In a robot's wrist a belt pulley drives a reducer through a 20 mm shaft. You design the housing that carries this shaft and centres the reducer in the wrist's fork.

Datum: the reducer's output face; outward is positive. The reducer has a 52 mm bore, 31 mm deep. The fork's wall reaches from 0 to 12 mm, also bored 52 mm, with a 115 mm recess, 2 mm deep, in front of it. Sixteen M8 screws of class 12.9 on a 100 mm circle clamp your part and the fork to the reducer. The joint passes 1,600 N m.

The shaft's shoulder is at −30 mm and the pulley's boss at 19 mm. The belt pulls with about 0.8 kN at 36 mm, at 2,600 rpm. Bearings are 20 × 42 × 12. Oil lies inside, a dry belt outside. 400 a year.

The screws decide the material. At about 25 kN each, an M8 head presses on the 4 mm flange with some 360 MPa, which cast aluminium or 6061 wouldn't bear. I turn the housing from 42CrMo4 and blacken it.

One 51.98 mm pilot runs through the fork's wall and on into the reducer, so a single diameter centres both. It ends 1 mm before the bottom of the reducer's bore. The flange is 114 mm across, with sixteen 9 mm holes.

Both bearings sit in 42 mm bores at the ends, from −30 to −18 and from 7 to 19 mm. Spread 37 mm apart, they leave 1.3 kN on the outer one. Between them a 20 × 35 × 7 lip seal holds the oil, so the outer bearing runs sealed and greased.

An O-ring groove, 48 mm in diameter, seals the pilot in the fork's wall. There the wall is 6.5 mm thick, since the bore is narrower at the seal.

The model, in build123d:

```python
"""A5 input housing. z points outward, and the reducer's output face lies at z = 84."""

import math
from dataclasses import dataclass, field
from build123d import *

PLAY = 0.08
SNUG = 0.015
PITCH = {3: 0.5, 4: 0.7, 5: 0.8, 6: 1, 8: 1.25, 10: 1.5, 12: 1.75, 16: 2, 20: 2.5, 24: 3}
TAP_DRILL = {3: 2.5, 4: 3.3, 5: 4.2, 6: 5, 8: 6.8, 10: 8.5, 12: 10.2, 16: 14, 20: 17.5, 24: 21}
FINE_PITCH = {10: 1, 12: 1.5, 16: 1.5, 22: 1.5}  # oil ports to ISO 9974-1
CLEAR = {3: 3.4, 4: 4.5, 5: 5.5, 6: 6.6, 8: 9, 10: 11, 12: 13.5, 16: 17.5, 20: 22, 24: 26}
DRILL_POINT = 140
B6004 = (20, 42, 12)
KEY_WIDTH = 6
KEY_HEIGHT = 4
KEY_SUNK = 2.5
FORK_GAP = 84
HAND_RADIUS = 95
CARTRIDGE_FLANGE = 114
GEAR_BACK = 54
A5_PILOT, INPUT_FLANGE = 52, (96, 100)  # the A5 input housing centres the reducer's output in the fork


@dataclass(frozen=True)
class Reducer:
    """A cycloidal reducer with its main bearings. Its flange seats at z = 0 and its output faces +z."""
    flange: float
    case: float
    output: float
    back: float
    rim: float
    front: float
    hollow: float
    case_screws: tuple  # size, circle, count
    output_screws: tuple
    ratio: float
    kg: float


A5_GEAR = Reducer(2 * HAND_RADIUS, 160, 130, 28, 12, 22, 38, (6, 175, 16), (8, 100, 16), 105, 8)
SHAFT = 20
CARTRIDGE_TOP = 103
SIDES = {"+X": (1, 0, 0), "-X": (-1, 0, 0), "+Y": (0, 1, 0), "-Y": (0, -1, 0), "+Z": (0, 0, 1), "-Z": (0, 0, -1)}
CENTRE = ((0, 0),)


def polar(radius, angle, about=(0, 0)):
    return about[0] + radius * math.cos(math.radians(angle)), about[1] + radius * math.sin(math.radians(angle))


def circle(d, count, about=(0, 0), start=None):
    """A bolt circle; it straddles the axes unless start is given."""
    return [polar(d / 2, (180 / count if start is None else start) + 360 * k / count, about) for k in range(count)]


def oblong(u0, u1, v0, v1, radius=0):
    return [(u0, v0, radius), (u1, v0, radius), (u1, v1, radius), (u0, v1, radius)]


def point(side, level, at):
    """The point at that level on the side's axis; at gives its other two coordinates in the order x, y, z."""
    place = list(at[:2])
    place.insert("XYZ".index(side[1]), level)
    return Vector(*place)


def facing(side, level=0, at=(0, 0)):
    return Plane(point(side, level, at), (0, 1, 0) if side[1] == "X" else (1, 0, 0), SIDES[side])


def outline(corners, plane=Plane.XY):
    """A sketch through corners (u, v) or (u, v, radius)."""
    clockwise = sum(a[0] * b[1] - a[1] * b[0] for a, b in zip(corners, [*corners[1:], corners[0]])) < 0
    with BuildSketch(plane) as sketch:
        Polygon(*[c[:2] for c in (corners[::-1] if clockwise else corners)], align=None)
        for u, v, radius in (c for c in corners if len(c) > 2 and c[2]):
            fillet(sketch.vertices().sort_by_distance((u, v, 0))[0], radius)
    return sketch.sketch


def outline_on(side, level, corners):
    plane = facing(side, level)
    return outline([(*tuple(plane.to_local_coords(point(side, level, c)))[:2], *c[2:]) for c in corners], plane)


def prism(corners, start, end, axis="Z", mode=Mode.ADD):
    return extrude(outline_on("+" + axis, min(start, end), corners), abs(end - start), dir=SIDES["+" + axis], mode=mode)


def turned(profile, plane=Plane.XY, mode=Mode.ADD):
    """Revolves corners (radius, height) about the plane's normal."""
    return revolve(outline(profile, Plane(plane.origin, plane.x_dir, -plane.y_dir)), Axis(plane.origin, plane.z_dir), mode=mode)


def ring(bore, d, start, end, plane=Plane.XY, mode=Mode.ADD):
    return turned(oblong(bore / 2, d / 2, start, end), plane, mode)


@dataclass
class Holes:
    """Drilled holes; kind "tap" (d is the thread, depth its length) or "ream". A through hole's depth is the wall's thickness."""
    name: str
    side: str
    level: float
    d: float
    depth: float
    at: tuple = CENTRE
    kind: str = "drill"
    through: bool = False
    frame: Location = field(default_factory=Location)
    angle: float = DRILL_POINT
    fine: bool = False

    def pitch(self):
        return (FINE_PITCH if self.fine else PITCH)[self.d]

    def drill(self):
        """Diameter and full depth of the drilled hole, and how deep the tap or reamer goes."""
        if self.kind == "tap":
            reach = self.depth + 2.5 * self.pitch() * self.through
            return self.d - self.pitch() if self.fine else TAP_DRILL[self.d], reach + 2 * self.pitch(), reach
        reach = self.depth + self.through
        return (round(self.d - 0.2, 1), reach + 0.5, reach) if self.kind == "ream" else (self.d, reach, reach)

    def cutters(self):
        d, deep, reach = self.drill()
        step = [(d / 2, reach), (d / 2, deep)] if deep > reach else []
        tip = deep + d / 2 / math.tan(math.radians(self.angle / 2))
        cutter = turned([(r, -z) for r, z in [(0, -0.5), (self.d / 2, -0.5), (self.d / 2, reach), *step, (0, tip)]], mode=Mode.PRIVATE)
        return [place * cutter for place in places(self)]


def places(feature, lift=0):
    """The mouth of each hole or seat, z pointing out of the piece."""
    return [feature.frame * facing(feature.side, feature.level, at).location * Pos(0, 0, lift) for at in feature.at]


def machine(features):
    """Cuts the faces and seats, then the holes."""
    for drilled in (False, True):
        if cutters := [cutter for feature in features if isinstance(feature, Holes) == drilled for cutter in feature.cutters()]:
            add(cutters, mode=Mode.SUBTRACT, clean=not drilled)


A5_OUTPUT_HOLES = Holes("A5 output", "-Z", -INPUT_FLANGE[0], CLEAR[8], INPUT_FLANGE[0] - FORK_GAP + 3, circle(*A5_GEAR.output_screws[1:]), through=True)


@dataclass
class Turning:
    """A turned shape about Z. outside and inside: (diameter, from, to) steps from the bottom up; grooves and threads likewise; ends are chamfered."""
    outside: list
    inside: list = ()
    grooves: list = ()
    threads: list = ()
    chamfer: float = 0.5
    lead: float = 0  # on the lower edge of the top step

    def contour(self, way):
        """Corners (radius, z) of the outside (way 1) or the bore (way -1), from the bottom up."""
        corners, c = [(d / 2, z) for d, *ends in (self.outside if way > 0 else self.inside) for z in ends], self.chamfer
        if not corners:
            return [(0, self.outside[0][1]), (0, self.outside[-1][2])]
        if self.lead and way > 0:
            r, z = corners[-2]
            corners[-2:-1] = [(r - self.lead, z), (r, z + self.lead)]
        (r0, z0), (r1, z1) = corners[0], corners[-1]
        return [(r0 - way * c, z0), (r0, z0 + c), *corners[1:-1], (r1, z1 - c), (r1 - way * c, z1)]

    def build(self):
        turned([*self.contour(1), *self.contour(-1)[::-1]])
        for d, start, end in self.grooves:
            ring(d, d + 40, start, end, mode=Mode.SUBTRACT)


def key_top(bore, width=KEY_WIDTH):
    """How far a hub's keyway reaches from the axis: DIN 6885."""
    return bore / 2 + (KEY_HEIGHT - KEY_SUNK + 0.2 if width == KEY_WIDTH else 3.3)


def hub_keyway(bore, start, end, width=KEY_WIDTH):
    prism(oblong(0, key_top(bore, width), -width / 2, width / 2), start, end, mode=Mode.SUBTRACT)


CROSS_SEAL = (SHAFT + 0.1, 35, 7)
CROSS_SEAL_FOOT = 80
HOUSING_RING_AT = 88
CARTRIDGE_BORE = [(B6004[1] - SNUG, GEAR_BACK, GEAR_BACK + 12), (37, GEAR_BACK + 12, CROSS_SEAL_FOOT - 4), (28, CROSS_SEAL_FOOT - 4, CROSS_SEAL_FOOT), (CROSS_SEAL[1], CROSS_SEAL_FOOT, CARTRIDGE_TOP - 12),
                  (B6004[1] - SNUG, CARTRIDGE_TOP - 12, CARTRIDGE_TOP)]


def ring_groove(seat, middle):
    """The groove for an O-ring of 2.5 cord in a spigot."""
    return seat - 4, middle - 1.7, middle + 1.7


INPUT_HOUSING = Turning([(A5_PILOT - PLAY / 4, GEAR_BACK, INPUT_FLANGE[0]), (CARTRIDGE_FLANGE, *INPUT_FLANGE), (A5_PILOT, INPUT_FLANGE[1], CARTRIDGE_TOP)], CARTRIDGE_BORE, [ring_groove(A5_PILOT, HOUSING_RING_AT)])
INPUT_HOUSING_CUTS = [Holes("A5 output", "+Z", INPUT_FLANGE[1], CLEAR[8], INPUT_FLANGE[1] - INPUT_FLANGE[0], A5_OUTPUT_HOLES.at, through=True)]
turning = INPUT_HOUSING
cuts = INPUT_HOUSING_CUTS
keyed = None

with BuildPart() as piece:
    turning.build()
    machine(cuts)
    if keyed:
        hub_keyway(keyed[0], turning.outside[0][1], turning.outside[-1][2], keyed[1])

result = piece.part
```
